In each tier of a battery cabinet two batteries stand upright, end to end, against a partition. One part must hold the pair sideways, lengthwise and down, and come off for service from the open side.

Sizes in mm, from the partition's face, the tier's floor and the joint between the batteries:

- Battery: 151 long, 65 wide, 94 high, each ±1; 2.5 kg.
- M4 studs on the partition: 164.2 to either side, 73.5 up.
- A foam pad, 260 x 15 and 8 thick, goes between part and batteries, 58.5 up. Squeezed to 5.75 it presses at about 50 kPa.
- A foam cushion, 220 x 8 and 3 thick, goes between part and lids, with 0.6 of play.
- Live blades stand 6 high on the lids, 132 to 142 from the joint. Steel stays 5 away.
- Room: 76 from the partition, 19 to 117 up, 188 to either side.

Indoors, 0 to 40 °C. 6,000 a year.

One bent piece of 2 mm galvanised steel holds the pair in all three directions.

**Lengthwise.** The legs of the hat stand 304.4 mm apart inside. Two batteries at their longest take 304.

**Sideways.** The web lies 70.75 mm from the partition, which is the battery's 65 plus the squeezed pad's 5.75. The pad pushes with 260 x 15 x 0.05 = 195 N.

**Down.** A lip turns in over the lids and overlaps them by 9.25 mm, enough for the 8 mm cushion. Its underside is 97.6 mm up, which leaves the 3 mm cushion its 0.6 mm of play.

The lip also stiffens the web. Under 195 N a flat 45 x 2 mm web would bow 195 x 304³ / (384 x 210,000 x 30) = 2.3 mm even with rigid ends, as much as the pad is squeezed.

The lip is 235 mm long, so it ends 14 mm short of the live blades. The 18 mm feet give a flange nut a flat seat clear of the bend, and a nut driver reaches it straight from the side.

The part in OpenSCAD (millimetres):

```openscad
// Retainer. A hat round the upright pair, with a lip over their lids that ends clear of the blades.
// x runs along the pair from the joint between the batteries, y up from the studs, 73.5 above the tier's floor, and z out from the partition's face.

$fn = 96;

BEND_R = 1.2;
BEND_SHARE = 0.8;  // thicker sheet is bent on this share of its thickness
M4_CLEAR = 4.5;
SIDES = [-1, 1];
BATTERY_L = 151;
BATTERY_W = 65;
BATTERY_GAP = 0.8;  // at both ends of each, so that a row of long cases goes in
BATTERY_PITCH = BATTERY_L + BATTERY_GAP;
SIDE_PAD_SQUEEZED = 5.75;
RETAINER_T = 2;
RETAINER_H = 45;
RETAINER_FOOT = 18;
RETAINER_LIP = 17;
RETAINER_LIP_L = 235;
RETAINER_L = 2 * BATTERY_PITCH + BATTERY_GAP;
RETAINER_D = BATTERY_W + SIDE_PAD_SQUEEZED;
RETAINER_HOLE_X = RETAINER_L / 2 + 12;
LIP_UP = RETAINER_H / 2 + BEND_SHARE * RETAINER_T;  // its lip's underside
LIP_TIP = RETAINER_D + RETAINER_T - RETAINER_LIP;  // and edge

function bend_radius(t) = max(BEND_R, BEND_SHARE * t);

function unit(v) = v / norm(v);
function left(v) = [-v.y, v.x];
function reversed(p) = [for (i = [len(p) - 1 : -1 : 0]) p[i]];

// The line at distance d to the left of a path, whose square corners are rounded to radius r.
function beside(p, r, d) =
    let (last = len(p) - 1, steps = ceil($fn / 4))
    [
        p[0] + d * left(unit(p[1] - p[0])),
        for (i = [1 : last - 1])
            let (
                u = unit(p[i] - p[i - 1]),
                v = unit(p[i + 1] - p[i]),
                centre = p[i] + r * (v - u),
                arc_r = r - d * cross(u, v)
            )
            for (k = [0 : steps])
                let (a = 90 * k / steps)
                centre + arc_r * (sin(a) * u - cos(a) * v),
        p[last] + d * left(unit(p[last] - p[last - 1]))
    ];

// Sheet t thick, bent at the square corners of its middle line, from start to end along way.
module folded(t, way, start, end, corners) {
    r = bend_radius(t) + t / 2;
    translate(way == "x" ? [start, 0, 0] : [0, end, 0])
        rotate(way == "x" ? [90, 0, 90] : [90, 0, 0])
            linear_extrude(height = end - start)
                polygon(concat(beside(corners, r, t / 2), beside(reversed(corners), r, t / 2)));
}

module holes(places, d) {
    for (p = places)
        translate(p)
            cylinder(d = d, h = 2 * RETAINER_T + 0.2, center = true);
}

// A hat of that length and depth inside; its feet lie on z = 0.
module hat(t, length, width, depth, foot, hole_x) {
    m = t / 2;
    x = (length + t) / 2;
    tip = length / 2 + t + foot;
    difference() {
        folded(t, "y", -width / 2, width / 2,
            [[-tip, m], [-x, m], [-x, depth + m], [x, depth + m], [x, m], [tip, m]]);
        holes([for (s = SIDES) [s * hole_x, 0, 0]], M4_CLEAR);
    }
}

web = RETAINER_D + RETAINER_T / 2;
lip = LIP_UP + RETAINER_T / 2;

union() {
    hat(RETAINER_T, RETAINER_L, RETAINER_H, RETAINER_D, RETAINER_FOOT, RETAINER_HOLE_X);
    folded(RETAINER_T, "x", -RETAINER_LIP_L / 2, RETAINER_LIP_L / 2,
        [[0, web], [lip, web], [lip, LIP_TIP]]);
}
```
